A thumb-operated rocker on a game controller selects four directions. This part lies between rocker and circuit board, centres the rocker and makes the four contacts. Datum: the rocker's centre on the board's face, in mm.
- Contacts lie 8 from the centre on the x and y axes, each a pair of copper combs about 3.5 across.
- The rocker stands on a round pip, 3 across, at the centre, and tilts up to 6.8° on it. Level on the pip, its underside is 4.9 above the board; let go, it is free to rise 0.3, into a seat in the housing.
- A contact closes at about 5.7° of tilt.
- An arm of the rocker passes over x 3.7 to 6.3, from y 4 outward, down to 3.1 above the board.
- The board is 1.6 thick and reaches y ±13, narrowing to ±8 at x -11.5. Solder joints start at x 15.5. Two 1.6 holes at (6.5, 6.5) and (-6.5, -6.5) are free.
- 300,000 a year, indoor use.

Four contacts that share one rocker are best kept in one sheet, so that their spacing comes from the tool and not from the assembler. I make it of silicone, compression moulded with four carbon pills laid in.

At 5.7° the rocker drops 8 x tan 5.7° = 0.8 mm over a contact. The domes are 5.3 high and are pressed by 0.4 when the rocker is level on its pip, so a pill gap of 1.2 closes at just that tilt. Let go, the four domes also push the rocker back to centre and up into its seat, where they stay pressed by 0.4 - 0.3 = 0.1.

The sheet is a disc 26 across and 1 thick, which stays on the board and clear of the solder joints. A 4.4 hole in the middle clears the pip. The dome tops are 5.5 across and leave 0.95 to the passing arm. Grooves underneath vent each dome to the middle and to the rim. Two pegs with pull-through tails and 2.2 bulbs hold the disc.

CAD program (CadQuery, mm):

```python
"""Pad mat."""

import cadquery as cq

BOARD = 1.6  # ordered to 0.1 either way
MAT, DOME_HIGH, DOME_BORE, DOME_TOP, SKIRT, PILL_D, PILL_HIGH, PILL_GAP = 1, 5.3, 8, 5.5, 0.4, 3.5, 0.5, 1.2
PEG_HOLE, PEG_BULB, PEG_TAIL = 1.6, 2.2, (1.1, 4)  # a peg is drawn through the board by its tail
SKIRT_TOP = MAT + PILL_GAP + 0.1
PAD_PEGS = [(6.5, 6.5), (-6.5, -6.5)]
PAD_MAT = 26
DOME_RING = 8
PAD_DOMES = [(DOME_RING, 0), (-DOME_RING, 0), (0, DOME_RING), (0, -DOME_RING)]

r, top, pill, (tail, long) = DOME_BORE / 2, DOME_TOP / 2, PILL_GAP + PILL_HIGH, PEG_TAIL
dome = (
    cq.Workplane("XZ")
    .polyline([(0, pill), (PILL_D / 2, pill), (PILL_D / 2, SKIRT_TOP), (top - 0.3, SKIRT_TOP), (r, MAT - 0.2), (r, 0), (r + SKIRT, 0), (r + SKIRT, MAT),
               (top, SKIRT_TOP + SKIRT), (top, DOME_HIGH), (0, DOME_HIGH)])
    .close()
    .revolve(360, (0, 0), (0, 1))
)
peg = (
    cq.Workplane("XZ")
    .polyline([(0, 0), (0, -BOARD - long), (tail / 2, -BOARD - long), (tail / 2, -BOARD - 1.5), (PEG_BULB / 2, -BOARD - 0.3), (PEG_BULB / 2, -BOARD),
               (PEG_HOLE / 2, -BOARD), (PEG_HOLE / 2, 0)])
    .close()
    .revolve(360, (0, 0), (0, 1))
)
mat = (
    cq.Workplane("XY")
    .circle(PAD_MAT / 2)
    .circle(2.2)  # for the pad's pip
    .pushPoints(PAD_DOMES)
    .circle(r + SKIRT / 2)
    .extrude(MAT)
)
for x, y in PAD_DOMES:
    mat = mat.union(dome.translate((x, y, 0)))

# air channels across the underside, through each pair of domes
channel = 2 * (DOME_RING + DOME_BORE)
mat = mat.cut(cq.Workplane("XY").box(channel, 1, 0.8)).cut(cq.Workplane("XY").box(1, channel, 0.8))

for x, y in PAD_PEGS:
    mat = mat.union(peg.translate((x, y, 0)))

result = mat
```
